Anyone must be able to stop this mower with a slap, so we need a large red button. It sits in a well in the control panel. Datum: the middle of the well's floor, upper face, z up.

- Well: 102.7 x 44.7 mm at the floor, 103.1 x 45.1 mm at its mouth, 11 mm up.
- Floor: 2 mm thick, with 8.5 mm holes at x = ±38.5 mm and 14.6 mm holes at x = ±24 mm.
- Two return springs, 13 mm outside and 11.4 mm inside, stand on the floor round the 8.5 mm holes, and are 26.5 mm long at rest.
- Two magnets, 10 x 3 mm, must hang at x = ±24 mm with their lower faces at z = -6 mm at rest. A surface lies at z = -11 mm.

Travel is 4 mm. Pressing one end alone must move that end's magnet by 1 mm. A hand may push with 100 N. Sun, rain; 20,000 machines a year, one each.

The button is a hollow cap of 102 x 44 mm, moulded in red ASA so that the colour lasts in the sun. Walls and top are 2.5 mm thick. Its top stands 29 mm above the floor, 18 mm proud of the well, where a hand finds it.

The rim starts 4 mm above the floor. That sets the travel, and lets the rim take the 100 N.

Two posts run down through the 8.5 mm holes and end level with the floor's underside. A washer screwed under each keeps the button in. The posts are 7.6 mm across at their tips, and the play of about 0.4 mm a side lets the button tilt, so either end can trip alone. The springs slip over them and push against the ceiling.

Two more bosses hold the magnets in 10.1 mm pockets, to be glued. Fully pressed, the magnets stay 1 mm above the surface below. All bosses lie along the mould's opening, so no slide is needed.

The model, in build123d:

```python
"""Stop paddle. The middle of the well's floor, the brief's datum, lies at (0, 164, 0) here; left is +x."""

import math
from build123d import *

DRAFT = 1
THIN_WALL = 2.5
BOSS = 9
PILOT = 3.3
MAGNET_D, MAGNET_H = 10, 3
SIDES = (1, -1)


def lean(height, degrees=DRAFT):
    return abs(height) * math.tan(math.radians(degrees))


def both(points):
    """Points on the left, each followed by its twin on the right."""
    return [(side * x, *rest) for x, *rest in points for side in SIDES]


def rect(x0, x1, y0, y1, radius=0):
    return [(x0, y0, radius), (x1, y0, radius), (x1, y1, radius), (x0, y1, radius)]


def outline(corners, z=0, grow=0):
    """A closed line through corners (x, y, radius), listed anticlockwise, grown outward."""
    points, stops, edges = [Vector(c[0], c[1], z) for c in corners], [], []
    for k, (corner, p) in enumerate(zip(corners, points)):
        a, b = (p - points[k - 1]).normalized(), (points[(k + 1) % len(points)] - p).normalized()
        turn, out = math.atan2(a.cross(b).Z, a.dot(b)), Vector((a + b).Y, -(a + b).X).normalized()
        p += out * (grow / math.cos(turn / 2))
        radius = max(corner[2] + (grow if turn > 0 else -grow), 0.3) if corner[2:] and corner[2] else 0
        reach, crown = radius * math.tan(abs(turn) / 2), radius / math.cos(turn / 2) - radius
        stops.append((p - a * reach, p - out * math.copysign(crown, turn), p + b * reach))
    for stop, after in zip(stops, stops[1:] + stops[:1]):
        if stop[0] != stop[2]:
            edges.append(Edge.make_three_point_arc(*stop))
        edges.append(Edge.make_line(stop[2], after[0]))
    return Wire(edges)


def lofted(*wires):
    return Solid.make_loft(wires, ruled=True)


def turned(profile, x=0, y=0):
    """A profile (radius, z) revolved about the upright at x, y."""
    return Solid.revolve(Face(Wire.make_polygon([(x + r, y, z) for r, z in profile])), 360, Axis((x, y, 0), (0, 0, 1)))


def boss(x, y, root, tip, d=BOSS, draft=DRAFT):
    """A drafted round, d across at its tip."""
    return turned([(0, root), (d / 2 + lean(tip - root, draft), root), (d / 2, tip), (0, tip)], x, y)


def pilot(x, y, mouth, floor):
    """A deep hole for a thread-forming screw: it narrows from its mouth."""
    return boss(x, y, mouth, floor, PILOT + 0.1 - 2 * lean(floor - mouth, 0.6), 0.6)


def cut(*shapes):
    add(list(shapes), mode=Mode.SUBTRACT)


PADDLE_Y, GUTTER_Z = 164, -11  # the gutter under the stop paddle drains to both sides
STOP_MAGNET_X = 24  # a magnet and a Hall board under each half of the paddle
PADDLE = rect(-51, 51, PADDLE_Y - 22, PADDLE_Y + 22, 5)
PADDLE_H, PADDLE_TRAVEL, PADDLE_POSTS, WELL_FLOOR = 29, 4, 38.5, 2  # it may tilt on its posts: 1 mm at either magnet is a stop
STOP_MAGNETS = both([(STOP_MAGNET_X, PADDLE_Y, GUTTER_Z + 1 + PADDLE_TRAVEL)])

def form(inset):
    return lofted(outline(PADDLE, PADDLE_TRAVEL - inset, -inset), outline(PADDLE, PADDLE_H - 5 - inset / 2, -0.8 - inset), outline(PADDLE, PADDLE_H - inset, -4.4 - inset / 2))
ceiling = PADDLE_H - THIN_WALL
with BuildPart() as paddle:
    add(form(0))
    cut(form(THIN_WALL))
    add([boss(side * PADDLE_POSTS, PADDLE_Y, ceiling + 1, -WELL_FLOOR, 7.6, 0.6) for side in SIDES] + [boss(x, y, ceiling + 1, z, MAGNET_D + 2.6) for x, y, z in STOP_MAGNETS])
    cut(*(pilot(side * PADDLE_POSTS, PADDLE_Y, -WELL_FLOOR, ceiling) for side in SIDES))
    cut(*(turned([(0, z), (5.05, z), (5.05, z + MAGNET_H), (4.5, z + MAGNET_H), (4.2, ceiling), (0, ceiling)], x, y) for x, y, z in STOP_MAGNETS))

result = paddle.part
```
